This is the ventilated side wall of an electrical cabinet, filling an opening of 840 × 620 mm between aluminium profiles. From a datum in its outer face, midway across and 309.5 mm above the lower profile, M6 nut slots run along the upper and lower profiles 18 mm behind the face, brackets occupy 40 × 40 mm in each corner, and an 80 mm fan with four M4 screws on a 71.5 mm square sits inside at x −350, y 230. The same four screws hold a wire finger guard on the outer face. The cabinet holds 230 V, so the wall is earthed by a lead to an M5 stud, welded inside at x 330, y −240. Below the fan, along the same edge, the air needs at least 3,500 mm² of opening that dropped screws cannot fall into; yearly need is 150, for dry workshops.

The wall is a shallow tray of 1.5 mm DC01, laser cut, folded and powder coated. At 839 × 619 mm it leaves 1 mm of play. Its 30 mm flanges carry the M6 screws 18 mm behind the face and end 46 mm from the corners, clear of the brackets. The earth stud, a bought part that the program leaves off, is welded on before coating, and its thread is masked so that the earth lead meets bare metal.

The fan gets a 76 mm hole and four 4.5 mm screw holes. The hole is left open, because the guard in front of it keeps fingers off the blades.

For the second opening, plain slots would let screws in. Louvres that open downwards do not, and a punch forms each one in a single stroke without a loose part. A louvre is 80 mm long and rises 6 mm, which leaves a mouth 4.5 mm high and about 72 mm long, or 326 mm². Twelve give 3,900 mm². They stand 39 mm apart in one column under the fan, from y 160 down to −269.

The part in build123d (millimetres):

```python
"""Left panel."""

from functools import cache
from build123d import *

WIDTH, HEIGHT, TABLE, CASTOR, CASTOR_PLATE = 1000, 800, 10, 80, 10
POST = 80
RAIL = 40
FRAME_Z = (CASTOR + CASTOR_PLATE, HEIGHT - TABLE)
SPAN = WIDTH - 2 * POST
OPENING = FRAME_Z[1] - FRAME_Z[0] - 2 * RAIL
SHEET, BEND, RELIEF, PANEL_PLAY = 1.5, 1.5, 2, 1
PANEL, PANEL_SET_IN, PANEL_SCREW_X = (SPAN - PANEL_PLAY, OPENING - PANEL_PLAY, 30, 46), 2, 300  # width, height, flanges, their distance from the corners
FAN_AT = (350, 230)
FAN = 80
FAN_HOLES = 71.5
LOUVRE, LOUVRES, LOUVRE_TOP, LOUVRE_PITCH = (80, 14, 6), 12, 160, 39
CLEAR = {2: 2.4, 2.5: 2.9, 3: 3.4, 4: 4.5, 5: 5.5, 6: 6.6, 8: 9}
CUT, KEEP = Mode.SUBTRACT, Mode.INTERSECT


def disc(d, z0, z1, mode=Mode.ADD):
    with Locations((0, 0, (z0 + z1) / 2)):
        Cylinder(d / 2, abs(z1 - z0), mode=mode)


def block(x0, x1, y0, y1, z0, z1, mode=Mode.ADD):
    with Locations(((x0 + x1) / 2, (y0 + y1) / 2, (z0 + z1) / 2)):
        Box(abs(x1 - x0), abs(y1 - y0), abs(z1 - z0), mode=mode)


def spaced(count, first=0):
    return [first + k * 360 / count for k in range(count)]


def tray(width, height, depth, set_back):
    outer = BEND + SHEET
    block(-width / 2, width / 2, -height / 2, height / 2, -SHEET, 0)
    for angle, edge, length in zip(spaced(4), (width / 2, height / 2) * 2, (height, width) * 2):
        half = length / 2 - set_back
        with Locations(Rot(0, 0, angle)):
            block(edge - outer, edge, -half, half, -SHEET, 0, CUT)
            for side in (-1, 1):
                block(edge - outer - 1, edge, side * half, side * (half + relief_width(set_back)), -SHEET, 0, CUT)
        with BuildSketch(Plane.XZ.rotated((0, 0, angle))) as flange:
            with Locations((edge - outer, -outer)):
                Circle(outer)
                Circle(BEND, mode=CUT)
                Rectangle(outer, outer, align=Align.MIN, mode=KEEP)
            with Locations((edge, -outer)):
                Rectangle(SHEET, depth - outer, align=Align.MAX)
        extrude(flange.sketch, half, both=True)


def relief_width(set_back):
    """Flanges that nearly meet share one square notch; others end at a slot."""
    return set_back if set_back < 10 else RELIEF


def panel_seats(shim=0):
    """Where a panel is screwed to the rails' slots, with z toward its middle. It stands on the lower rail, and shims fill the play at the upper one."""
    return [Plane((x, y, PANEL_SET_IN - RAIL / 2), x_dir=(1, 0, 0), z_dir=(0, -y, 0)).location for y in (-PANEL[1] / 2, PANEL[1] / 2 + shim) for x in (-PANEL_SCREW_X, PANEL_SCREW_X)]


def panel():
    tray(*PANEL)
    with Locations(*panel_seats()):
        disc(7, 0, SHEET, CUT)


@cache
def louvre(lower=0):
    """The hood of a louvre, open toward -y; lowered by the sheet's thickness, the room under it."""
    length, width, rise = LOUVRE
    with BuildPart() as hood:
        with BuildSketch(Plane.YZ):
            Polygon((-width / 2, -SHEET - lower), (width / 2, -SHEET - lower), (width / 2, -lower), (-width / 2, rise - lower), align=None)
        extrude(amount=length / 2, both=True)
        with BuildSketch(Plane.XZ):
            Polygon((-length / 2, -5), (length / 2, -5), (length / 2, -lower), (length / 2 - rise, rise - lower), (rise - length / 2, rise - lower), (-length / 2, -lower), align=None)
        extrude(amount=width, both=True, mode=KEEP)
    return hood.part


def fan_at(side):
    return side * FAN_AT[0], FAN_AT[1]


def vents(side):
    """A fan's opening with a column of louvres under it, at the panel's rear edge."""
    with Locations(fan_at(side)):
        disc(FAN - 4, -SHEET, 0, CUT)
        with GridLocations(FAN_HOLES, FAN_HOLES, 2, 2):
            disc(CLEAR[4], -SHEET, 0, CUT)
    with Locations(*[(side * FAN_AT[0], LOUVRE_TOP - k * LOUVRE_PITCH) for k in range(LOUVRES)]):
        add(louvre())
        add(louvre(SHEET), mode=CUT)


with BuildPart() as left:
    panel()
    vents(-1)

result = left.part
```
